Peeled cover film, 5.5 mm wide, comes down from a fence about 47 mm higher in a tape feeder, and a free roller must turn it by about 50° into a pair of nip gears whose teeth lie at z 8.6 to 14.1 from the feeder's back plane. The roller runs on a fixed steel sleeve of 4.96 mm, between a wheel hub's face at z 8.5 and the sleeve's 8 mm flange at z 13.7 to 14.5, in a bay 19.3 mm across with its floor at z 8.4; the feeder's front plane is z 15, and the drive gear's flange, 34.5 mm across, turns 27.5 mm below at z 14.1 to 15. The film leaves the fence at z 13 with a twist in it, runs at 115 mm/s and pulls with 5 N at most, no grease may reach it, the room is at 15 to 35 °C, and 4,000 rollers a year are wanted.

Film that arrives twisted from z 13 tends to climb toward the open side, so the roller has a flange there and none at the back, where the bay's floor lies 0.2 mm behind it. The tread is 15.5 mm across and spans z 8.6 to 14.1, in line with the nip. The flange is 17.5 mm across, which leaves 27.5 - 8.75 - 17.25 = 1.5 mm to the drive gear's flange.

I turn it from acetal rod. The shape is round throughout and takes one set-up, so it needs no mould, and acetal runs dry on steel. The load is small: 2 x 5 x sin 25° = 4.2 N, or 4.2 / (4.96 x 5) = 0.17 MPa in the bore. Friction there acts at a third of the tread's radius, so the film feels little of it.

A recess 9 mm across and 1.4 mm deep takes in the sleeve's flange, so the flange stays 0.5 mm behind the front plane. The 5.1 mm bore is 5 mm long and leaves 0.1 mm of play at each end. The roller's own face is flush at z 15, so that play lets it come 0.1 mm beyond the front plane; this does no harm, as the feeder's reel fittings stand to z 15.7.

CAD program (FreeCAD, mm):

```python
"""Film roller."""

import FreeCAD as App
import Part
from FreeCAD import Vector


WIDTH = 15
MOULDED_RUN = 0.1
END_PLAY = 0.1
NIP_W = 8.6
FLANGE_W = 14.1
ROLLER_D = 17.5
ROLLER_WAIST_D = 15.5
GEAR_BORE = 5
GEAR_CAP_W = 13.7
GEAR_RECESS_D = 11


def turning(section):
    """A section of (radius, z) corners revolved about z."""
    corners = [Vector(r, 0, z) for r, z in section]
    face = Part.Face(Part.makePolygon(corners + corners[:1]))
    return face.revolve(Vector(0, 0, 0), Vector(0, 0, 1), 360)


bore, rim, waist, cap = (GEAR_BORE + MOULDED_RUN) / 2, ROLLER_D / 2, ROLLER_WAIST_D / 2, GEAR_CAP_W - END_PLAY

result = turning([(bore, NIP_W), (waist, NIP_W), (waist, FLANGE_W), (rim, FLANGE_W + 0.2), (rim, WIDTH), (GEAR_RECESS_D / 2 - 1, WIDTH), (GEAR_RECESS_D / 2 - 1, cap), (bore, cap)])
Part.show(result)
```
